A robot's wrist swings between two cheeks. On the far side it needs a pivot that also lets the wires out. Distances run outward from the wrist body's flat side.

The body has a round recess there, 74 mm across and 3 mm deep, with four M3 threads on a 66 mm circle. The cheek begins at 2 mm, so nothing may stand proud before that except round the pivot. The cheek holds a 25 × 37 × 7 ball bearing from 2 to 9 mm; its inner ring is 28.8 mm across and its standing outer ring starts at 29.2. At 14 mm a stop plate is bolted to the pivot's end by two M3 screws and two 3 mm dowels, alternating on an 18.5 mm circle.

Wires with small plugs pass through the middle in a sleeve of 12 mm outside diameter. Expect 250 N across the bearing and 13.6 N m from the stop plate. Weight here costs payload. One per arm, 150 a year.

Weight at the wrist counts and the loads are small, so I turn this from 6061-T6 in two chuckings: a wide, thin flange with a short hollow journal.

The flange is 73.9 mm across and 3 mm thick. It drops into the recess, which centres it, and ends flush with the body. Countersunk M3 screws keep the 2 mm gap to the cheek free. At 33 mm radius, 13.6 N m asks only 103 N of each screw.

A step of 28 mm diameter bridges the gap and stops the bearing's inner ring without touching the outer one. The journal is 0.008 mm over 25 mm, for a press fit, and runs on to 14 mm, where the stop plate sits.

The 12 mm bore takes the sleeve. That leaves a wall of 6.5 mm, and the 18.5 mm circle runs through its middle, with 1.75 mm of metal on either side of each 3 mm hole. The dowel holes are reamed 0.02 mm under size so that the dowels stay in the stub when the plate is taken off.

CAD program (FreeCAD, mm):

```python
"""Wrist stub. Runs in the far cheek, passes the wrist's wires and carries the stop plate, or pitch cam, on two dowels. z runs outward, and the wrist body's flat side is at z = 69."""

import math
import FreeCAD as App
import Part
from FreeCAD import Vector

TOOL_Y = 44
PITCH = {2: 0.4, 3: 0.5, 4: 0.7, 5: 0.8, 6: 1.0}
CLEAR = {2: 2.2, 3: 3.4, 4: 4.5, 5: 5.5, 6: 6.6, 8: 9}
WIDE_SLIP = 0.04
SNUG = 0.004
TIGHT = 0.02  # a hole that grips a pin is reamed so much under it
CAM_T = 3
FLANGE_FACE = 6
CHEEK_Y = 71
CHEEK_PAD_Y = 80
WRIST_HALF = 25
STUB_BEARING, STUB_R, STUB_Y, STUB_PCD, CAM_PCD = (25, 37, 7), 37, 66, 66, 18.5


def polar(r, angle):
    return (r * math.cos(math.radians(angle)), r * math.sin(math.radians(angle)))


def ring(count, pcd, first=0):
    return [polar(pcd / 2, first + 360 * k / count) for k in range(count)]


def chamfered(points):
    """A turned profile, with each (r, z, chamfer) opened into two corners."""
    out = []
    for k, point in enumerate(points):
        here = Vector(point[0], 0, point[1])
        if point[2:]:
            for p in (points[k - 1], points[(k + 1) % len(points)]):
                out.append(here + (Vector(p[0], 0, p[1]) - here).normalize() * point[2])
        else:
            out.append(here)
    return out


def turned(points):
    corners = chamfered(points)
    profile = Part.Face(Part.makePolygon(corners + corners[:1]))
    return profile.revolve(Vector(0, 0, 0), Vector(0, 0, 1), 360)


def holes(z, spots, d, depth):
    """Round holes that run depth down from z."""
    return [Part.makeCylinder(d / 2, depth, Vector(x, y, z - depth)) for x, y in spots]


def tapped(z, spots, d, depth):
    """Blind threads, drilled three pitches deeper."""
    return holes(z, spots, d, depth) + holes(z, spots, d - PITCH[d], depth + 3 * PITCH[d])


def countersunk(z, spots, d, depth):
    heads = [Part.makeCone(0, 1.12 * d, 1.12 * d, Vector(x, y, z - 1.12 * d)) for x, y in spots]
    return holes(z, spots, CLEAR[d], depth) + heads


STUB_END = CHEEK_PAD_Y + FLANGE_FACE - CAM_T
STUB = [(6, STUB_Y, 0.5), (STUB_R - WIDE_SLIP, STUB_Y, 0.3), (STUB_R - WIDE_SLIP, TOOL_Y + WRIST_HALF, 0.3), (14, TOOL_Y + WRIST_HALF), (14, CHEEK_Y), (STUB_BEARING[0] / 2 + SNUG, CHEEK_Y), (STUB_BEARING[0] / 2 + SNUG, STUB_END, 0.5), (6, STUB_END, 0.5)]

part = turned(STUB)
cutters = countersunk(TOOL_Y + WRIST_HALF, ring(4, STUB_PCD, 45), 3, TOOL_Y + WRIST_HALF - STUB_Y)
cutters += tapped(STUB_END, ring(2, CAM_PCD), 3, 7)
cutters += holes(STUB_END, ring(2, CAM_PCD, 90), 3 - TIGHT, 7.5)
for cutter in cutters:
    part = part.cut(cutter)

result = part.removeSplitter()
Part.show(result)
```
